This piston runs in a 20 mm bore and divides an air cylinder into two chambers. It also carries the magnet that trips a switch outside the housing. Distances are from its rear face.

What it meets:
- rod: a 6.03 mm end passes through the middle; the rod's 10 mm shoulder rests at 10 mm, and its tail is spread into a cone at the rear, 9 mm wide and 1.5 mm high, which may not stand out;
- seal: double-acting, 20 x 14 x 2.2 mm;
- magnet: rubbery ring, 19 x 13 x 3 mm, to be held without glue;
- soft stop rings, front and rear: 10.6 mm inside, 14 mm outside.

Forces are 314 N forward and 236 N back at 1.0 MPa. Make 20,000 a year.

Every surface is a turned one, and 6061-T6 is light and doesn't short-circuit the magnet's field. The outside is 19.8 mm, which leaves 0.1 mm each side in the bore for the seal to bridge.

From the rear come a 1.75 mm land, the seal groove with a 14 mm root and 2.5 mm width, and a second 1.75 mm land. The magnet's seat follows. Its hub is 12.8 mm wide and 3.2 mm long, so the ring lies on it with 0.2 mm of play. A 14 mm lip in front holds the magnet, which is rubbery enough to stretch over from its 13 mm hole. The lip's front face, at 10 mm, meets the front stop ring and keeps the blow off the magnet.

The 6 mm bore is up to 0.03 mm tight on the rod, which keeps the chambers apart. At the rear it opens in a cone to 9 mm, so the spread tail lies flush and carries the return pull.

CAD program (FreeCAD, mm):

```python
"""Piston. The rear face lies on z = 0: seal groove, then the magnet's seat behind a lip."""

import FreeCAD as App
import Part
from FreeCAD import Vector

BORE = 20
EDGE = 0.3  # broken edges and lead-ins
PISTON_D, PISTON_L, PISTON_LAND = BORE - 0.2, 10, 1.75
PISTON_ROOT_D, PISTON_GROOVE_W = 14, 2.5
MAGNET_ID = 13
MAGNET_H = 3
MAGNET_LIP_D = 14
MAGNET_PLAY = 0.2
MAGNET_Z, MAGNET_HUB_D, MAGNET_SEAT_W = 2 * PISTON_LAND + PISTON_GROOVE_W, MAGNET_ID - MAGNET_PLAY, MAGNET_H + MAGNET_PLAY
STAKE_D = 6
STAKE_HEAD_D = 9
STAKE_HEAD_H = (STAKE_HEAD_D - STAKE_D) / 2


def half_section(points):
    """A closed outline of (radius, z) points, to revolve about z."""
    corners = [Vector(radius, 0, z) for radius, z in points]
    return Part.Face(Part.makePolygon(corners + corners[:1]))


r, root, hub, lip, s = PISTON_D / 2, PISTON_ROOT_D / 2, MAGNET_HUB_D / 2, MAGNET_LIP_D / 2, STAKE_D / 2
groove_end, seat_end = PISTON_LAND + PISTON_GROOVE_W, MAGNET_Z + MAGNET_SEAT_W
section = half_section([(STAKE_HEAD_D / 2, 0), (r - EDGE, 0), (r, EDGE), (r, PISTON_LAND), (root, PISTON_LAND), (root, groove_end), (r, groove_end),
                        (r, MAGNET_Z), (hub, MAGNET_Z), (hub, seat_end), (lip, seat_end), (lip, PISTON_L - EDGE), (lip - EDGE, PISTON_L),
                        (s + EDGE, PISTON_L), (s, PISTON_L - EDGE), (s, STAKE_HEAD_H)])
piston = section.revolve(Vector(0, 0, 0), Vector(0, 0, 1), 360)

result = piston
Part.show(result)
```
